Closes the underside of a miniature servo and carries its control board. Needed: 200,000 a year. z = 0 is the base, x = 0 mid-length.

- It passes a mount's cut-out of 20.3 x 8.5 mm.
- At z = 6.7 it meets a case part of 19.85 x 8.05 mm. That part's skirts, 0.45 mm thick and 0.5 mm deep, reach down inside both side walls, 3.05 to 3.5 mm off centre, from x = -7 to 3.5. A tongue on the same part, 2.3 mm wide, reaches down to z = 2.7 within the end wall at the wires, from x = -9.93 to -8.8, and closes their way in above them.
- Motor: 6 mm across at x = 5.7, its rear at z = 1.15.
- Board: 10.2 x 5.8 x 0.6 mm, its corners rounded to 0.5 mm, centred at x = -2.6, underside at z = 3.6. Legs hold it down from above.
- Four 0.9 mm screws enter from the base at x = ±8.75, y = ±2.8. Their heads, 1.7 mm across and 0.75 high, may stand out 0.6 mm.
- Three 0.7 mm wires side by side leave downward at x = -8.8, and must go in already soldered.
- The works should be visible.

The part is a deep cup, so I mould it in transparent ABS with 0.5 degrees of draft and the parting line at its rim. Floor and side walls are 1.05 mm. Beside the motor a round relief takes the wall to 0.95 mm, and the can keeps 0.1 mm of air all round and below.

Four ledges at z = 3.6 catch the board's corners by 0.5 mm. Fences at its ends rise 0.5 mm more and stand 0.1 mm off it. At the motor's end they stop it sliding; at the wires' end the screw bosses do so first, 0.02 mm from its rounded corners, so it has 0.12 mm of play in all. No screws or glue are needed there.

The wires come soldered to the board, so a closed hole won't do. A slot 2.4 mm wide runs from the rim down through the end wall and into the base, and the cover slides on over the lead.

Recesses 0.3 mm deep leave the screw heads 0.45 mm proud. The heads bear on corner bosses that run up to the rim, so tightening doesn't bend the floor.

The part in CadQuery (millimetres):

```python
"""Bottom cover. z = 0 is the base."""

import math
import cadquery as cq

LENGTH = 20
WIDTH = 8.2
BOTTOM_H = 6.7
CORNER_R = 0.6
EDGE_R = 0.3
WALL, END_WALL = 1.05, 1.2
DRAFT = 0.5
SLOPE = math.tan(math.radians(DRAFT))
INNER_L, INNER_W = LENGTH - 2 * END_WALL, WIDTH - 2 * WALL
INNER_R = 0.3
FIT = 0.05  # a side, between the case parts
LAP_T, LAP_H, LAP_L, LAP_X = 0.45, 0.5, 10.5, -1.75  # lapped lower seam
SCREW_X, SCREW_Y = 17.5, 5.6
SCREW_CLEAR_D = 1
SCREW_BOSS_R = 1.05
RECESS, RECESS_DEPTH = 2.3, 0.3
STAGE_1_CENTRES = 3.25
STAGE_2_CENTRES = 4
STAGE_5_CENTRES = 4.25
OUTPUT_X = -5.8
PIN_A_X = OUTPUT_X + STAGE_5_CENTRES
PIN_B_X = PIN_A_X + STAGE_2_CENTRES
MOTOR_X = PIN_B_X + STAGE_1_CENTRES
MOTOR_D = 6
BOARD_L = 10.2
BOARD_W = 5.8
BOARD_T = 0.6
BOARD_X = -2.6
BOARD_UNDER = 3.6
BOARD_GRIP, LEDGE_L, FENCE_L, BOARD_PLAY = 0.5, 1.2, 0.8, 0.1
LEAD_D = 0.7
LEAD_X = -8.8
SLOT_W = 2.4


def level(z, x=0):
    return cq.Workplane("XY", origin=(x, 0, z))


def drafted(outline, z, height):
    """The outline at z, drawn up or down by height and narrowing by the mould's draft."""
    return level(z).placeSketch(outline).extrude(height, taper=DRAFT)


def case_outline():
    return cq.Sketch().rect(LENGTH, WIDTH).vertices().fillet(CORNER_R)


def room_outline():
    """The inside of a case part, between its walls and the four screw bosses."""
    # Each circle starts on its outer side, clear of the room
    bosses = [
        cq.Location((x * SCREW_X / 2, y * SCREW_Y / 2, 0), (0, 0, 1), 90 - 90 * x)
        for x in (-1, 1)
        for y in (-1, 1)
    ]
    return (
        cq.Sketch()
        .rect(INNER_L, INNER_W)
        .push(bosses)
        .circle(SCREW_BOSS_R, mode="s")
        .reset()
        .vertices()
        .fillet(INNER_R)
    )


def slot_outline():
    """The lead's slot through the end wall and into the base."""
    return (
        cq.Sketch()
        .push([(LEAD_X + LEAD_D / 2 + 0.15 - 3 / 2, 0)])
        .rect(3, SLOT_W)
        .reset()
        .vertices()
        .fillet(INNER_R)
    )


cover = drafted(case_outline(), BOTTOM_H, -BOTTOM_H).faces("<Z").edges().fillet(EDGE_R / 2)
cover = cover.cut(drafted(room_outline(), BOTTOM_H, WALL - BOTTOM_H))

# The lower seam's lap: the inner part of both side walls, as far as the motor
lap = (
    level(BOTTOM_H, LAP_X)
    .rarray(1, INNER_W + LAP_T, 1, 2)
    .rect(LAP_L + 2 * FIT, LAP_T + 2 * FIT)
    .extrude(-LAP_H - 2 * FIT)
)
cover = cover.cut(lap)

motor = cq.Solid.makeCone(
    MOTOR_D / 2 + 2 * FIT,
    MOTOR_D / 2 + 2 * FIT + SLOPE * (BOTTOM_H - WALL),
    BOTTOM_H - WALL,
    cq.Vector(MOTOR_X, 0, WALL),
)
cover = cover.cut(cq.Workplane(obj=motor))

# Ledges under the board's corners, and fences at its ends
ledges = (
    level(WALL, BOARD_X)
    .rarray(BOARD_L - LEDGE_L + FENCE_L, BOARD_W, 2, 2)
    .rect(LEDGE_L + FENCE_L, 2 * BOARD_GRIP)
    .extrude(BOARD_UNDER - WALL)
)
fences = (
    level(BOARD_UNDER, BOARD_X)
    .rarray(BOARD_L + FENCE_L + BOARD_PLAY, BOARD_W, 2, 2)
    .rect(FENCE_L - BOARD_PLAY, 2 * BOARD_GRIP)
    .extrude(BOARD_T - BOARD_PLAY)
)
cover = cover.union(ledges).union(fences)

# Screw holes, with a recess for each head
recesses = (
    level(0)
    .rarray(LENGTH, WIDTH, 2, 2)
    .rect(2 * RECESS, 2 * RECESS)
    .extrude(RECESS_DEPTH)
    .edges("|Z")
    .fillet(RECESS / 2)
)
holes = level(0).rarray(SCREW_X, SCREW_Y, 2, 2).circle(SCREW_CLEAR_D / 2).extrude(BOTTOM_H)
cover = cover.cut(recesses).cut(holes)
cover = cover.cut(drafted(slot_outline(), BOTTOM_H, -BOTTOM_H))

result = cover
```
